The drawer of our marking fixture needs a front that carries its pull. The pull is a bent Ø10 bar with M5 threads in its two ends, 124 mm apart, so it can only be screwed on from behind.

Take the middle of the drawer's front face as datum. The face is 18 high and flat out to x ±93. It has M5 threads, 12 deep, at x ±80 on the middle line. The pull stands on the same line, at x ±62.

Sliding out, the drawer passes over a fixed bar whose top lies 10 mm below the middle line; nothing may touch it. Someone may tug with 100 N. The front is handled all day. Twenty a year will do.

The pull's screws must enter from behind, where the drawer is in the way. A separate plate solves this: the pull is screwed to it first, then the plate is screwed to the drawer from the front.

It is milled from aluminium and anodised, 176 × 18 × 6. The height equals the drawer's, so the lower edge is 9 mm below the middle line and clears the fixed bar by 1 mm. The width stays on the flat of the drawer and leaves 8 mm beyond the outer screws.

The pull's screw holes are countersunk on the back, so the heads disappear and the plate lies flat. The sinks are 2.85 deep where they meet the Ø5.5 holes, which leaves 3.15 mm of plain hole.

At 100 N each end of the pull takes 50 N, 18 mm from the nearest fixing: 900 N mm. Counting only the metal beside the sink, (18 − 11.2) × 6² / 6 = 41 mm³, less 1 for the broken front edges, the stress is 23 MPa.

Milling leaves the edges round the front face sharp, and hands are on them all day. They are broken by 0.5 mm before the plate is anodised.

CAD program (CadQuery, mm):

```python
"""Fascia. The middle of the drawer's front face lies at (0, -100, 58); z points up and -y to the front."""

import cadquery as cq

CLEAR = {3: 3.4, 4: 4.5, 5: 5.5, 6: 6.6, 8: 9.0, 10: 11.0}
SUNK_HEAD = 2.24  # ISO 10642, times the thread
BASE_T = 25
RAILS = {"drawer": dict(w=12, h=8, waist=10, pitch=25, screw=3, hole=3.5, head=6, sink=4.5, top=13, gap=3, wide=27, long=34.7, steel=21.7, bx=15, by=20, deep=3.5)}
GROOVE = {"X": 3, "Y": 1, "drawer": 1}
SUB_T = 12
SUB_TOP = BASE_T + SUB_T
DRAWER_T = 18
DRAWER_Y = (-100, 75)
DRAWER_RAIL_Z = SUB_TOP - GROOVE["drawer"]
DRAWER_Z = DRAWER_RAIL_Z + RAILS["drawer"]["top"]
FASCIA_W, FASCIA_T, FASCIA_SCREW_X = 176, 6, 80
FASCIA_EDGE = 0.5  # broken round the front face, where hands meet it
PULL_SPAN = 124

DRAWER_MID = DRAWER_Z + DRAWER_T / 2
MIDDLE = (0, DRAWER_Y[0], DRAWER_MID)

fascia = (
    cq.Workplane("XZ", origin=MIDDLE)
    .rect(FASCIA_W, DRAWER_T)
    .extrude(FASCIA_T)
    .edges("|Y")
    .fillet(4)
    .faces("<Y")
    .edges()
    .chamfer(FASCIA_EDGE)
    .copyWorkplane(cq.Workplane("ZX", origin=MIDDLE))
    .pushPoints([(0, -PULL_SPAN / 2), (0, PULL_SPAN / 2)])
    .cskHole(CLEAR[5], SUNK_HEAD * 5, 90)
    .copyWorkplane(cq.Workplane("ZX", origin=MIDDLE))
    .pushPoints([(0, -FASCIA_SCREW_X), (0, FASCIA_SCREW_X)])
    .hole(CLEAR[5])
)

result = fascia
```
